We need the large gear that brings the motor's turn to the hollow reducer in a robot's base. Take the end face of the reducer's input hub as zero, upward positive. The hub is 146 mm across and has six M6 threads on a 130 mm circle. The pinion has 20 teeth of module 2, lies between −3 and +14, and its axis is 130 mm away; the ratio must be 5.5.

A tube 108.6 mm across stands in the middle and turns separately. The room is 230 mm across, from −5 to +17 near the tube. Peak torque on this gear is 290 N m, top speed 630 rpm. It runs in grease and has to last 5,000 hours. 300 a year.

A ratio of 5.5 on a 20-tooth pinion means 110 teeth, 224 mm over the tips, which leaves 3 mm to the wall all round. At 290 N m the teeth carry 290 / 0.11 = 2.6 kN. Over a 17 mm face at module 2 that is 78 N/mm², or about 170 MPa at the root with a form factor of 2.2. For that load over 5,000 hours I take 16MnCr5, turned, hobbed, case-hardened and ground.

Over the hub a 7 mm web is enough, and it sinks the screw heads below the ceiling; from the hub out to the rim it is 10 mm thick. A recess 146 mm across and 3 mm deep centres the gear on the hub, so the six screws only clamp: 290 / 0.065 / 6 = 740 N each, held by friction. The 114 mm bore clears the tube by 2.7 mm all round.

CAD program (CadQuery, mm):

```python
"""S centre gear. z counts up from the underside of the robot's base; the end face of the input hub, the brief's zero, is at z = 269."""

from math import acos, cos, degrees, pi, radians, sin, tan
import cadquery as cq

LEAD_IN = 0.8
CLEAR = {6: 6.6}  # ISO 273


def polar(r, angle):
    return r * cos(radians(angle)), r * sin(radians(angle))


S_GEAR_FACE, S_GEAR_HUB, S_GEAR_BORE = 77, 146, 114
BASE_TOP = 183
DECK = BASE_TOP + S_GEAR_FACE
MODULE, BACKLASH = 2, 0.12
S_TEETH = (20, 110)
S_MESH = (DECK + 6, DECK + 23)


def tooth_half_angle(teeth, r, backlash):
    pitch = MODULE * teeth / 2
    involute = lambda at: tan(a := acos(min(pitch * cos(radians(20)) / at, 1))) - a
    return degrees((pi * MODULE / 2 - backlash) / (2 * pitch) + involute(pitch) - involute(r))


def tip_radius(teeth):
    return MODULE * (teeth / 2 + 1)


def tooth_gaps(teeth, start, end):
    """The spaces of a spur gear that has a tooth on +x."""
    root, tip, pitch = MODULE * (teeth / 2 - 1.25), tip_radius(teeth) + 0.2, 360 / teeth
    low = max(MODULE * teeth / 2 * cos(radians(20)), root + 0.2)
    spot = lambda r, side: polar(r, side * (pitch / 2 - tooth_half_angle(teeth, r, BACKLASH)))
    space = (
        cq.Workplane("XY", origin=(0, 0, start))
        .moveTo(*spot(root, -1))
        .lineTo(*spot(low, -1))
        .threePointArc(spot((low + tip) / 2, -1), spot(tip, -1))
        .lineTo(tip + 1, 0)
        .lineTo(*spot(tip, 1))
        .threePointArc(spot((low + tip) / 2, 1), spot(low, 1))
        .lineTo(*spot(root, 1))
        .close()
        .extrude(end - start)
        .val()
    )
    return cq.Compound.makeCompound(
        [space.rotate(cq.Vector(0, 0, 0), cq.Vector(0, 0, 1), (k + 0.5) * pitch) for k in range(teeth)]
    )


S_WEB = (S_MESH[0] + 3, S_MESH[0] + 10)
S_WHEEL = [(S_GEAR_BORE / 2, S_WEB[0]), (S_GEAR_HUB / 2, S_WEB[0]), (S_GEAR_HUB / 2, S_MESH[0] + LEAD_IN), (S_GEAR_HUB / 2 + LEAD_IN, S_MESH[0]), (tip_radius(S_TEETH[1]), S_MESH[0]),
           (tip_radius(S_TEETH[1]), S_MESH[1]), (96, S_MESH[1]), (92, S_WEB[1]), (S_GEAR_BORE / 2, S_WEB[1])]
S_WHEEL_SCREWS = (
    cq.Workplane("XY", origin=(0, 0, S_WEB[1]))
    .polarArray(130 / 2, 0, 360, 6)
    .circle(CLEAR[6] / 2)
    .extrude(-8)
)

result = (
    cq.Workplane("XZ")
    .polyline(S_WHEEL)
    .close()
    .revolve(360, (0, 0, 0), (0, 1, 0))
    .cut(cq.Workplane(obj=tooth_gaps(S_TEETH[1], *S_MESH)))
    .cut(S_WHEEL_SCREWS)
)
```
